- Keeps a 66 mm drinks can from being knocked over on the end deck of a games table.
- Sits in a round 72.5 mm hole through a 15 mm deck. Measured from the hole's axis, an upright board under the deck is 37 mm away on one side and another is 52 mm away on the other.
- On top of the deck, a raised rim begins 49 mm from the axis.
- Below the deck's top surface, 100 mm of depth is free.
- Carries a full can, about 0.4 kg, and the odd knock; gets wet and is wiped out.
- Should look like the table's bright trim.
- Four to a table, 20,000 a year.

A spill must not reach the board, so this is a closed cup, not a ring. I mould it in ABS and chrome-plate it, which gives the bright finish without pressing metal.

The inside is 68 mm wide at the top and 67 mm at the bottom. That takes the 66 mm can with little wobble, and the taper is the draft. The can stands 50 mm deep, enough to hold it when the table is bumped and still leave it easy to grip.

With a 1.5 mm wall the outside is 71 mm, which drops freely into the 72.5 mm hole and clears the nearer board by 1.5 mm. An 82 mm lip, 1.5 mm thick, covers the cut edge by almost 5 mm all round and gives a face to glue down. The floor's inner corner is rounded so that it wipes clean.

CAD program (CadQuery, mm):

```python
"""Cup holder."""

import cadquery as cq

CUP_D = 71
CUP_LIP = 82
CUP_H = 50
CUP_WALL = 1.5


def revolved(*corners):
    """A round body from the corners (radius, height) of its half section.

    A third number rounds that corner.
    """
    points = [corner[:2] for corner in corners]
    outline = cq.Sketch().polygon(points + points[:1])
    for x, y, *radius in corners:
        if radius:
            nearest = cq.selectors.NearestToPointSelector((x, y, 0))
            outline = outline.reset().vertices(nearest).fillet(*radius)
    return (
        cq.Workplane("XZ")
        .placeSketch(outline.reset())
        .revolve(360, (0, 0, 0), (0, 1, 0))
    )


r, lip, t = CUP_D / 2, CUP_LIP / 2, CUP_WALL

result = revolved(
    (0, -CUP_H),
    (r - 0.5, -CUP_H, 4),
    (r, 0),
    (lip, 0),
    (lip, t, 1),
    (r - t, t, 2),
    (r - t - 0.5, t - CUP_H, 2.5),
    (0, t - CUP_H),
)
```
